- The wheel that backs an abrasive belt where castings are pressed on it.
- Belt and rubber tyre are both 100 mm wide. The tyre is 200 mm outside and 176 inside, and is glued on.
- Datum: the tyre's rear edge.
- The wheel turns on a fixed 25 mm axle with two sealed bearings with C3 play, 25 x 52 x 15, side by side from 35 to 65 mm. A washer and M10 cap screw hold their inner rings from the front.
- The axle's 32 mm shoulder enters from the rear.
- Load: 460 N from the casting plus 252 N from the belt, at mid-width. Speed 2,750 rpm.
- The wheel may warm by 50 K. Nothing may stand out past the belt's front edge.
- 120 a year, two per cell.

The whole wheel is round about its axle, and most of its faces need machining in any case, so it is turned from aluminium bar.

The bearings' middle lies at 50 mm, under the belt's middle. The 712 N is then shared equally, 356 N each, with no tilting moment.

The outer rings turn with the load against them, so they must stay tight. Aluminium outgrows steel by about 11 x 10⁻⁶ x 52 x 50 = 0.029 mm at 50 K. The seat is therefore 0.04 mm under 52. That holds a full-size ring, but a bearing's outer ring may itself be 0.013 mm under 52. Its press is then only 0.027 mm, and at 50 K it is loose by 0.002 mm. A tighter seat would use up the bearings' play, so the outer rings are also set in retaining compound good for 100 °C. It is brushed thinly on the seat, kept out of the bearings, and cures before the wheel runs. A rear shoulder and a circlip in a 55 mm groove hold the rings endways.

The front is dished 27 mm deep, which leaves a 10 mm rim at the edge. The screw head sits inside the dish, behind the belt's edge. The 44 mm rear bore clears the axle's shoulder.

The part in build123d (millimetres):

```python
"""Contact wheel."""

from build123d import *

HERE = [Location()]
WHEEL_PRESS = 0.04  # a turning outer ring stays tight in aluminium through a rise of 47 K if it is 0.013 under size, or 70 K at full size (retaining compound holds it beyond that), and keeps some of its C3 play
BELT_W = 100
HUB_D = 176
WHEEL_BEARING = (25, 52, 15)
BEARING_Z = 35


def spun(outline, places=HERE, mode=Mode.ADD):
    """A body of revolution about z from its (radius, z) corners."""
    with BuildSketch(Plane.XZ) as half:
        Polygon(*outline, align=None)
    with Locations(*places):
        add(Solid.revolve(half.sketch.face(), 360, Axis.Z), mode=mode)


CIRCLIP_Z, CIRCLIP_GROOVE, CIRCLIP_SLOT = BEARING_Z + 2 * WHEEL_BEARING[2], 55, 2.15  # DIN 472 52 x 2


def wheel_profile(d, crown=0):
    """A wheel on two ball bearings, dished on its outer side; a crown keeps the belt in its middle."""
    seat, rim, hub, edge = (WHEEL_BEARING[1] - WHEEL_PRESS) / 2, d / 2 - 10, CIRCLIP_Z + 8, d / 2 - crown
    tread = [(edge, 1), *[(d / 2, 0.3 * BELT_W), (d / 2, 0.7 * BELT_W)] * bool(crown), (edge, BELT_W - 1)]
    return [(seat - 4, 0), (edge - 1, 0), *tread, (edge - 1, BELT_W), (rim, BELT_W), (rim - 8, hub), (seat + 0.5, hub), (seat, hub - 0.5), (seat, CIRCLIP_Z + CIRCLIP_SLOT),
            (CIRCLIP_GROOVE / 2, CIRCLIP_Z + CIRCLIP_SLOT), (CIRCLIP_GROOVE / 2, CIRCLIP_Z), (seat, CIRCLIP_Z), (seat, BEARING_Z), (seat - 4, BEARING_Z)]


profile = wheel_profile(HUB_D)

with BuildPart() as piece:
    spun(profile)

result = piece.part
```
